The front panel of a jewellery drawer needs a dark, leather-like cover with a row of white stitches round it, 4 mm from the finished edge. Our machines sew flat work only.

All positions are from the centre of the panel, a board of 334 x 44 x 6 mm. The lower edge of the box front is 23.5 mm above the centre, and the table 23.5 mm below it. Behind, the panel is glued to a drawer 320 mm wide. Its two ends, from 160.5 mm outward, close against the side walls of the box each time the drawer is shut. An M3 screw for the handle passes through the centre.

The sides, top and front are all in view. 20,000 a year.

I sew the stitches while the cover is flat, then stretch it over the board and glue it down. It is leatherette, 0.5 mm thick, and makes the panel 335 x 45 x 7 mm. That leaves 1 mm to the box front above and 1 mm to the table.

The edges turn in by 20 mm behind the board. At the ends this puts leatherette over the whole strip that strikes the side walls. Above and below, the turn-ins leave only 5 mm of board bare, so the drawer is glued to a nearly even surface.

The screw passes through that bare strip at the back, so a pin has to pierce only the front layer. The hole is 3.4 mm, an easy fit for M3.

CAD program (CadQuery, mm):

```python
"""Face cover, lying on its back: the origin is at the centre of the covered panel's back, z = 0, and y points to its top edge."""

import cadquery as cq

WIDTH = 335
SKIN = 0.5  # leatherette
WALL = 6
TURN_IN = 20  # the cover laps so far behind the board
FOLD = 2 * SKIN  # outer radius of a fold
RIM = WALL + 2 * SKIN  # the board with its cover, front and back
FACE_H = 45
KNOB_HOLE = 3.4
STANDING = (True, True, False)


def covered(size, thickness):
    """The outer form of a wrapped panel."""
    return cq.Workplane("XY").box(*size, thickness, centered=STANDING).edges().fillet(FOLD)


def bare_back(size):
    """What the turn-ins leave free on the back of a wrapped panel."""
    return cq.Workplane("XY").rect(*[s - 2 * TURN_IN for s in size]).extrude(SKIN)


def wrap(size, thickness):
    panel = (
        cq.Workplane("XY", origin=(0, 0, SKIN))
        .box(*[s - 2 * SKIN for s in size], thickness - 2 * SKIN, centered=STANDING)
        .edges()
        .fillet(FOLD - SKIN)
    )
    return covered(size, thickness).cut(panel).cut(bare_back(size))


cover = wrap((WIDTH, FACE_H), RIM)
knob_hole = cq.Workplane("XY").circle(KNOB_HOLE / 2).extrude(RIM)

result = cover.cut(knob_hole)
```
